Keeps dropped tools off a live 48 V busbar. Datum: the 33 mm wide ledge it stands on, centre of the stud row.

- Drops over a plinth 127 x 28, 9 high; webs 28 wide and 5 high leave at both ends. Panel-screw recesses start at x ±67.
- Stud tips at z 40: M10 at x ±48, M8 at x ±16. M10 nuts reach z 28.9.
- Two hand-turned M10 nuts hold it, each pressing with up to 270 N; they need 6 mm of stud above the cover.
- Front: a lug at each stud, palm 17.5 wide at z 11.5, barrel top z 23.1.
- Rear: at x ±48, palm 24 wide, barrel 16.5, top z 28; at x 0 and ±32, wires with 6.7 mm sleeves; at x ±16, sometimes a lug with its top at z 25.5.
- Fitted with cables connected. V-0. 50,000 a year.

Cables are already in place when the cover goes on, so the windows run down to its lower edge. That also lets a straight-pull mould form them without slides. The walls are 2 mm, in PA6-GF30 of a grade rated V-0 at the tabs' 1.2 mm. At 270 N I estimate 35 MPa. ABS V0 has a short-term yield of 40; but the nuts press for years, and ABS bears only about 15 MPa steadily, so it would creep and might crack round the holes. PA6-GF30 breaks at about 90 MPa when moist, and bears 35 steadily. That leaves nothing over, so the sample below has to confirm it.

The shoulders are 33 high, which leaves 7 mm of M10 stud for the nuts. The centre rises to 45 and clears the M8 tips by 3 mm. The shoulders are 2.5 thick at the walls to carry the nuts, and dished to 1.5 round the holes for more height over the stud nuts.

The front windows are 26 wide at the bottom and arch to 24.3, 1.2 above the barrels. The outer rear arches reach 29, 1 mm above the large barrel. 

Behind the M8 studs the wall thins to 1.2 mm up to z 26.5. These tabs snap off there for an extra lug. They are also the rear wall's only feet between its end posts, about 123 mm apart, and my 35 MPa doesn't cover a cover without them. Before the mould is cut, a machined PA6-GF30 sample, moist and with both tabs off, must carry a steady 270 N at each nut for 1000 hours without cracking or sagging onto a lug.

The model, in FreeCAD:

```python
"""Cover, moulded in PA6-GF30, V-0 at 1.2 mm."""

import math

import FreeCAD as App
import Part
from FreeCAD import Vector

DRAFT = 1
PITCH = 32
STUD_X = {10: (-1.5 * PITCH, 1.5 * PITCH), 8: (-PITCH / 2, PITCH / 2)}
STUDS = [(x, d) for d in STUD_X for x in STUD_X[d]]
AUX_AT = [(x, 6.5) for x in (-PITCH, 0, PITCH)]
LEDGE_Z = 5.5
PLINTH_W = 28
WEB_Z = 10.5
COVER_L, COVER_W, SHOULDER_H, CROWN_L, CROWN_H = 132, 33, 33, 67.5, 45
COVER_WALL, COVER_R, END_DRAFT, COVER_HOLE = 2, 2, 2.5, 11
SHOULDER_T = 2.5  # at the walls, to bear the cap nuts
DISH_T, DISH_D, DISH_RIM = 1.5, 17, 23  # a dish under each hole leaves room for 7.4 of palms on a stud M10
WINDOW_W, WINDOW_H, WINDOW_R, WINDOW_TAPER, FINGER_R = 26, 21, 2.5, 3.5, 1
ARCH_R, ARCH_H = 8, 24.3
FEED_W, FEED_H, FEED_ARCH_R, FEED_ARCH_H = 27.5, 24, 9, 29  # outer rear windows, for a DIN 46235 lug M10 of 70 mm2
SLOT_W, SLOT_H, TAB_T = 10, 27.5, 1.2  # rear slots for M4 ring terminals, and break-off tabs between them
GATE_W, GATE_H = 5, 1.5
NOTCH_W, NOTCH_H, INSIDE_R = PLINTH_W + 0.6, WEB_Z - LEDGE_Z + 0.3, 0.8
X, Y, Z = Vector(1, 0, 0), Vector(0, 1, 0), Vector(0, 0, 1)


def trapezoid_bar(width, height, taper, length, at):
    """A bar along y that narrows upwards, from the middle of its foot at the given point."""
    top = width / 2 - height * math.tan(math.radians(taper))
    points = [at - X * (width / 2), at + X * (width / 2), at + X * top + Z * height, at - X * top + Z * height]
    return Part.Face(Part.makePolygon(points + points[:1])).extrude(Y * length)


def edges_along_y(shape):
    """The straight edges parallel to y."""
    return [
        e for e in shape.Edges
        if not e.Degenerated and abs(abs(e.Vertexes[-1].Y - e.Vertexes[0].Y) - e.Length) < 1e-5
    ]


def cover_body(radius, inset=0, shoulder=0):
    """The stepped form of the cover, or the room inside its walls and shoulders."""
    width = COVER_W - 2 * inset
    steps = [
        trapezoid_bar(length - 2 * inset, height, END_DRAFT, width, Vector(0, -width / 2, 0))
        for length, height in ((COVER_L, SHOULDER_H - shoulder), (CROWN_L, CROWN_H - inset))
    ]
    body = steps[0].fuse(steps[1]).removeSplitter()
    sides = trapezoid_bar(width, CROWN_H, DRAFT, 2 * COVER_L, Vector(0, -COVER_L, 0))
    body = body.common(sides.rotated(Vector(), Z, 90)).removeSplitter()
    return body.makeFillet(radius, [e for e in body.Edges if e.CenterOfMass.z > 0.01])


def cover_windows():
    """A front window for each stud, arched over the lug's barrel."""
    windows = []
    for x, _ in STUDS:
        window = trapezoid_bar(WINDOW_W, WINDOW_H, WINDOW_TAPER, COVER_W, Vector(x, -COVER_W, 0))
        window = window.makeFillet(WINDOW_R, [e for e in edges_along_y(window) if e.CenterOfMass.z > 0.01])
        arch = Part.makeCylinder(ARCH_R, COVER_W, Vector(x, -COVER_W, ARCH_H - ARCH_R), Y)
        windows.append(window.fuse(arch).removeSplitter())
    return Part.makeCompound(windows)


def cover_exits():
    """In the rear wall, a slot behind each terminal screw and a window behind each stud M10."""
    parts = []
    for side in (-1, 1):
        x = side * (STUD_X[10][1] + FEED_W / 2 - PITCH / 2)
        parts.append(trapezoid_bar(PITCH, FEED_H, WINDOW_TAPER, COVER_W, Vector(x, 0, 0)))
        arch_at = Vector(side * STUD_X[10][1], 0, FEED_ARCH_H - FEED_ARCH_R)
        parts.append(Part.makeCylinder(FEED_ARCH_R, COVER_W, arch_at, Y))
    for x, _ in AUX_AT:
        parts.append(trapezoid_bar(SLOT_W, SLOT_H, WINDOW_TAPER, COVER_W, Vector(x, 0, 0)))
    exits = parts[0].multiFuse(parts[1:]).removeSplitter()
    return exits.makeFillet(FINGER_R, [e for e in edges_along_y(exits) if e.CenterOfMass.z > 0.01])


def cover_notches():
    """Where the end walls straddle the webs of the base"""
    notches = trapezoid_bar(NOTCH_W, NOTCH_H, END_DRAFT, 2 * COVER_L, Vector(0, -COVER_L, 0))
    notches = notches.makeFillet(INSIDE_R, [e for e in edges_along_y(notches) if e.CenterOfMass.z > 0.01])
    return notches.rotated(Vector(), Z, 90)


cover = cover_body(COVER_R)
for room in (cover_body(INSIDE_R, COVER_WALL, SHOULDER_T), cover_windows(), cover_exits()):
    cover = cover.cut(room).removeSplitter()

# The tabs guard the studs M8, and snap off at this step to let a second lug out
step_at = Vector(COVER_W / 2 - TAB_T - COVER_W / 4, -PITCH, 0)
step = trapezoid_bar(COVER_W / 2, SLOT_H - FINGER_R, DRAFT, 2 * PITCH, step_at)
cover = cover.cut(step.rotated(Vector(), Z, 90)).removeSplitter()

fingertips = [
    e for e in edges_along_y(cover)
    if e.CenterOfMass.z < 0.01 and abs(e.CenterOfMass.x) < COVER_L / 2 - COVER_WALL - 1
]
cover = cover.makeFillet(FINGER_R, fingertips)
cover = cover.cut(cover_notches()).removeSplitter()

for x in STUD_X[10]:
    dish_at = Vector(x, 0, SHOULDER_H - SHOULDER_T)
    cover = cover.cut(Part.makeCone(DISH_RIM / 2, DISH_D / 2, SHOULDER_T - DISH_T, dish_at))
    cover = cover.cut(Part.makeCylinder(COVER_HOLE / 2, CROWN_H, Vector(x, 0, 0)))

# pad for the gate, over the middle slot
gate_at = Vector(0, COVER_W / 2 - COVER_WALL / 2, SLOT_H)
gate = trapezoid_bar(GATE_W, GATE_H, DRAFT, COVER_WALL / 2, gate_at)
cover = cover.fuse(gate).removeSplitter()

result = cover
Part.show(result)
```
